Design the centre of a juicer's lift-off basket, which joins a sheet-metal frame and grating disc to the drive coupling. Zero is the frame's flat underside, depths downward, all on the shaft's axis. The frame turns up into a cone, whose corner with the flat is at 44.2 mm radius. Six 3 mm rivets on a 32 mm radius hold frame and disc to you. The coupling offers:
- a centring cone, 41 mm across at 21 mm depth, narrowing 10 degrees a side to 36 mm at 7 mm;
- a toothed crown, 29 mm outside and 23 mm inside, its teeth pointed and ending at 2.5 mm, with six 3.2 mm slots from 18 mm depth that flare above 9 mm;
- a 17 mm boss up to 5.5 mm depth;
- three spring arms midway between slots, with barbs at 18.6 mm radius that pull down on a face at 7 mm depth.

A fixed collar, 74 mm outside, ends at 12 mm depth; juice must not get over it. Loads are 0.7 N m and 80 N down, at 12,000 rpm. The basket is rinsed after use. 100,000 a year.

This part must centre, drive and latch, yet drop on at any angle and pull off by hand. Glass-filled nylon is stiff enough, and every feature lies along the axis, so a plain two-plate mould makes it.

A sleeve carries the matching 10 degree cone from 21 to 7 mm depth. It ends in a ledge that the barbs hook over.

Six dogs, 3 mm thick, hang into the slots. Their ends are pointed, so they slide off the crown's teeth and turn the basket into line. At 13 mm radius the torque is 54 N. Even one dog alone, with about 19 mm2 in contact, sees only 3 MPa.

The dogs hang from six spokes that run to the centre and back the disc against the 80 N push. A 2.5 mm flange takes the rivets.

At the rim a skirt drops to 20 mm depth. It overlaps the collar by 8 mm with a gap of about 4.4 mm, so juice is thrown clear of it.

The part in OpenSCAD (millimetres):

```openscad
// Hub.

$fn = 96;

DRAFT = 0.5;
PLATE = 2.5;
COUPLING_Z = 177;
SOCKET_R = 18;
SOCKET_H = 14;
SOCKET_ANGLE = 10;
DRIVE_PLATE = 3;
MOUTH_R = SOCKET_R + SOCKET_H * tan(SOCKET_ANGLE);
DOGS = 6;
DOG_T = 3;
CROWN_R = 14.5;
NAVE_R = 8.5;
NAVE_H = 15.5;
BASKET_Z = 198;
FRAME_FOOT_R = 44.2;
RIVET_R = 32;
RIVET_HOLE = 3.1;
RIVETS = 6;

HUB_FOOT = COUPLING_Z - BASKET_Z;

ledge = HUB_FOOT + SOCKET_H;
rim = FRAME_FOOT_R - 1;
skirt = -20;
half = DOG_T / 2;
point = HUB_FOOT + DRIVE_PLATE + 1;

eps = 0.01;

module hub() {
    rotate_extrude($fn = 192)
        polygon([
            [MOUTH_R, HUB_FOOT], [MOUTH_R + 1.7, HUB_FOOT], [MOUTH_R + 1.9, -PLATE], [rim - 2, -PLATE],
            [rim - 1.8, skirt], [rim - 0.2, skirt], [rim, 0], [SOCKET_R + 2.6, 0], [SOCKET_R + 2.4, ledge], [SOCKET_R, ledge],
        ]);
}

// Pointed dogs hang from the spokes that back the disc; every seat is the same
module crown() {
    translate([0, 0, ledge - SOCKET_H])
        cylinder(h = SOCKET_H, r1 = CROWN_R + 1.2 - SOCKET_H * tan(DRAFT), r2 = CROWN_R + 1.2);
}

module dog() {
    intersection() {
        translate([NAVE_R, 0, 0])
            rotate([90, 0, 90])
                linear_extrude(height = SOCKET_R - NAVE_R)
                    polygon([[0, point], [half - 0.1, point + 1.7], [half, ledge], [-half, ledge], [0.1 - half, point + 1.7]]);
        crown();
    }
}

module spoke() {
    length = SOCKET_R + 3;
    inset = -ledge * tan(DRAFT);
    translate([length / 2, 0, ledge])
        linear_extrude(height = -ledge, scale = [1 - 2 * inset / length, 1 - 2 * inset / DOG_T])
            square([length, DOG_T], center = true);
    dog();
}

module spokes() {
    for (i = [0 : DOGS - 1])
        rotate([0, 0, i * 360 / DOGS])
            spoke();
}

module nave_room() {
    translate([0, 0, HUB_FOOT])
        cylinder(h = NAVE_H + 1, r1 = NAVE_R + 1, r2 = NAVE_R + 1 - (NAVE_H + 1) * tan(DRAFT));
}

module rivet_holes() {
    for (i = [0 : RIVETS - 1])
        rotate([0, 0, i * 360 / RIVETS])
            translate([RIVET_R, 0, -PLATE - eps])
                cylinder(h = PLATE + 2 * eps, d = RIVET_HOLE);
}

difference() {
    union() {
        hub();
        spokes();
    }
    nave_room();
    rivet_holes();
}
```
